We need an insulating base for the main strip fuse of a 58 V battery. It stands on an earthed steel bar. Datum, in mm: the bar's top, midway between the fuse's bolts; x along the fuse, y to the rear, z up.

The fuse has M8 holes at x ±25.4. Its ceramic body, 28 long and 19 wide, hangs 4.5 below the blades' underside. The blades lie on two bought brass M8 inserts, each with a knurl 10 across and 12.5 deep and a flange 14 across and 1.5 high. Their bolts are tightened to 10 N m; lugs and bolt heads rise 12.7 above the blades' underside.

The bar's seat is 74 long, from y -9.5 to 10.5, with M3 threads under it at x ±11.5, y 2. The lid's insulation is at z 44.5. Keep live metal 3 from steel; the base must not feed a fire. Yearly number: 3,000.

Insulation, stiffness and fire safety together point to glass-filled, flame-retardant nylon, moulded round the two inserts. All recesses draw straight up or down, so the mould needs no slides.

Two pillars, 18 mm across at the foot and 21.5 mm high, carry the inserts. Each is cored from below up to a closed floor 2.5 mm thick, which keeps the walls even and puts solid nylon between insert and bar. The insert ends 9 mm above the steel.

A trough with 2 mm side walls joins the pillars. The M3 screws sit on its 2.5 mm floor, 23 mm apart, so a bolt's 10 N m loads each with 10 / 0.023 = 435 N.

The side walls are notched down to z 16. With the insert's flange the blades lie at z 23 and the fuse's body hangs to 18.5, so it clears the notch by 2.5 mm. Bolt heads reach 23 + 12.7 = 35.7 mm, well below the lid.

The part in build123d (millimetres):

```python
"""Fuse holder."""

from build123d import *

CLEAR = {3: 3.4, 4: 4.5, 5: 5.5, 6: 6.6, 8: 9}
INSERT = {6: (11, 10.5, 16), 8: (10, 12.5, 14)}  # knurl, its length, flange
INSERT_FLANGE = 1.5  # stands proud, so that no plastic is clamped in a joint that carries current
BOSS_R = 0.8
WALL_R = 1.2
DRAFT = 1
BULKHEAD_Y = 72
CROSS_BAR_Y = BULKHEAD_Y - 8.5  # the bar's row of screw holes; like FUSE_Y, measured from the front of the case
FUSE_CENTRES = 50.8
HOLDER_W, HOLDER_H, HOLDER_WALL, HOLDER_SCREWS, PILLAR_TOP = 18, 21.5, 2.5, 23, 17
TROUGH_W, TROUGH_H, TROUGH_WALL, TROUGH_R, NOTCH_W, NOTCH_SLOPE = 16, 16, 2, 3, 33, 80
FUSE_Y = 61.5
HOLDER_HOLES = [(s * HOLDER_SCREWS / 2, CROSS_BAR_Y - FUSE_Y) for s in (-1, 1)]
BASE = (Align.CENTER, Align.CENTER, Align.MIN)
TOP = (Align.CENTER, Align.CENTER, Align.MAX)


def faces_at(builder, z):
    return builder.faces().filter_by(Plane.XY).filter_by_position(Axis.Z, z - 0.01, z + 0.01)


def level(builder, z):
    """The largest flat face at that height."""
    return faces_at(builder, z).sort_by(SortBy.AREA)[-1]


def row(count, pitch):
    return [(i - (count - 1) / 2) * pitch for i in range(count)]


def insert_blank(d):
    """Its flange lies on the moulding at z = 0."""
    knurl, deep, flange = INSERT[d]
    with BuildPart() as blank:
        Cylinder(knurl / 2, deep, align=TOP)
        fillet(blank.edges().group_by(Axis.Z)[0], BOSS_R)
        Cylinder(flange / 2, INSERT_FLANGE, align=BASE)
    return blank.part


_, deep, _ = INSERT[8]
pillars = [(x, 0) for x in row(2, FUSE_CENTRES)]
with BuildPart() as holder:
    with BuildSketch() as outline:
        Rectangle(FUSE_CENTRES, TROUGH_W)
        with Locations(*pillars):
            Circle(HOLDER_W / 2)
        fillet(outline.edges().filter_by(Axis.X).vertices(), TROUGH_R)
    extrude(amount=HOLDER_H, taper=DRAFT / 2)
    with BuildSketch(Plane.XZ) as notch:  # room for the fuse's body
        with Locations((0, HOLDER_H)):
            Trapezoid(NOTCH_W, HOLDER_H - TROUGH_H, NOTCH_SLOPE, rotation=180, align=(Align.CENTER, Align.MIN))
        fillet(notch.vertices().group_by(Axis.Y)[0], WALL_R)
    extrude(amount=HOLDER_W, both=True, mode=Mode.SUBTRACT)
    with BuildSketch(Plane.XY.offset(HOLDER_H)) as trough:
        Rectangle(FUSE_CENTRES, TROUGH_W - 2 * TROUGH_WALL)
        with Locations(*pillars):
            Circle(PILLAR_TOP / 2, mode=Mode.SUBTRACT)
        fillet(trough.vertices(), WALL_R)
    extrude(amount=HOLDER_WALL - HOLDER_H, taper=DRAFT / 2, mode=Mode.SUBTRACT)
    fillet(level(holder, HOLDER_WALL).edges(), BOSS_R)
    with Locations(*[(x, y, HOLDER_H) for x, y in pillars]):
        add(insert_blank(8), mode=Mode.SUBTRACT)
    with BuildSketch():  # cored from below, up to a closed floor under each insert
        with Locations(*pillars):
            Circle(HOLDER_W / 2 - HOLDER_WALL)
    extrude(amount=HOLDER_H - deep - HOLDER_WALL, taper=DRAFT, mode=Mode.SUBTRACT)
    fillet(holder.edges(Select.LAST).group_by(Axis.Z)[-1], WALL_R)
    with Locations(*HOLDER_HOLES):
        Hole(CLEAR[3] / 2)

result = holder.part
```
